A slide's slot is closed by a spring steel band, 40 × 0.1 mm, that lies still on the body while the table moves beneath part of it. At each table end something must lift the band and lead it into the table. Over the years the band slides across it for hundreds of kilometres, pressing with a few newtons, dry and in some dust.

Take x outward from the table's end and z from the machine plate. The body's top, with the band on it, is at z 53.8. Inside the table the band's underside should run at z 59.8, through a passage 42 wide with its floor at 58.5. Bend the band no tighter than 30 mm radius.

The table's end has two 2.7 mm holes, 5 deep, at y ±12, z 56.2. An end cover goes on afterwards; it has a tunnel 45 wide, and a notch 50 wide and 2.3 deep against the table, up to z 58.5. Make 10,000 a year.

Steel strip sliding dry on plastic points to acetal: low friction, little wear, and it moulds cleanly.

The top is the working face. It starts level at z 59.8, curves down on a 32 mm radius and ends in an 18° slope at x 11. At that radius the 0.1 mm band sees about 300 MPa. The shoe is 36 mm wide, so the band's edges overhang it by 2 mm a side. The underside is at about z 54.6, 0.8 mm above the body.

It needs no screws. Two 2.5 mm pegs, 4 long, set it on the table, and tabs 2 mm thick and 49 mm across reach into the cover's notch, which traps them.

Beside the pegs the underside is cored out by 1.6 mm. The mould parts at the root of the pegs, and their tips are chamfered to find the holes.

CAD program (build123d, mm):

```python
"""Band shoe."""

import math
from build123d import *

def rectangle(u0, u1, v0, v1, r=0):
    return [(u0, v0, r), (u1, v0, r), (u1, v1, r), (u0, v1, r)]


def slope(degrees):
    return math.tan(math.radians(degrees))


TOP_Z = 53.8
TABLE_Z = 68
UNDER_Z = 54.6
PEG_D = 2.5
SHOE_PEGS = [(-12, 56.2), (12, 56.2)]
SHOE_L, SHOE_W, SHOE_PEG = 11, 36, 4
TAB_W = 49
TAB_T = 2
TAB_Z = (55, 58)
BAND_LIFT, BAND_R, BAND_ANGLE = 6, 32, 18  # its way through the table
BAND_RUN = (BAND_LIFT - 2 * BAND_R * (1 - math.cos(math.radians(BAND_ANGLE)))) / math.sin(math.radians(BAND_ANGLE))


def outline(corners):
    with BuildSketch() as flat:
        with BuildLine():
            FilletPolyline(*[c[:2] for c in corners], radius=[c[2] for c in corners], close=True)
        make_face()
    return flat.face()


def disc(d, at=(0, 0)):
    with BuildSketch() as flat:
        with Locations(at):
            Circle(d / 2)
    return flat.face()


def prism(face, start, end, draft=0):
    """A section in y and z, drawn along x from start to end and narrowing by the draft."""
    face = Plane.YZ.offset(start) * face
    with BuildPart() as bar:
        extrude(face if end > start else -face, abs(end - start), taper=draft)
    return bar.part


def band_line():
    """The band's underside from the table's end down to the body: ends of two arcs and the slope between."""
    a, top = math.radians(BAND_ANGLE), TOP_Z + BAND_LIFT
    dx, dz, run = BAND_R * math.sin(a), BAND_R * (1 - math.cos(a)), BAND_RUN * math.cos(a)
    return [(0, top), (dx, top - dz), (dx + run, TOP_Z + dz), (2 * dx + run, TOP_Z)]


crest, knee, heel, _ = band_line()
tip = (SHOE_L, knee[1] - (SHOE_L - knee[0]) * slope(BAND_ANGLE))
with BuildPart() as shoe:
    with BuildSketch(Plane.XZ) as side:
        with BuildLine():
            RadiusArc(crest, knee, BAND_R)
            Polyline(knee, tip, (SHOE_L, UNDER_Z + 0.2), (0, UNDER_Z), crest)
        make_face()
        fillet(side.vertices().group_by(Axis.X)[-1], 0.8)
    extrude(amount=SHOE_W, both=True)
    add(prism(outline(rectangle(-SHOE_W / 2, SHOE_W / 2, TOP_Z - 1, TABLE_Z)), 0, SHOE_L, 1), mode=Mode.INTERSECT)
    for y in (-SHOE_W / 2 - 4, 0, SHOE_W / 2 + 4):  # cored out beside the pegs
        add(prism(outline(rectangle(y - 8, y + 8, TOP_Z - 1, UNDER_Z + 1.8, 0.5)), SHOE_L, TAB_T, 1), mode=Mode.SUBTRACT)
    add(prism(outline(rectangle(-TAB_W / 2, TAB_W / 2, *TAB_Z, 0.5)), 0, TAB_T, 1))
    for at in SHOE_PEGS:
        add(prism(disc(PEG_D, at), 0, -SHOE_PEG))
    chamfer(shoe.edges().group_by(Axis.X)[0], 0.4)

result = shoe.part
```
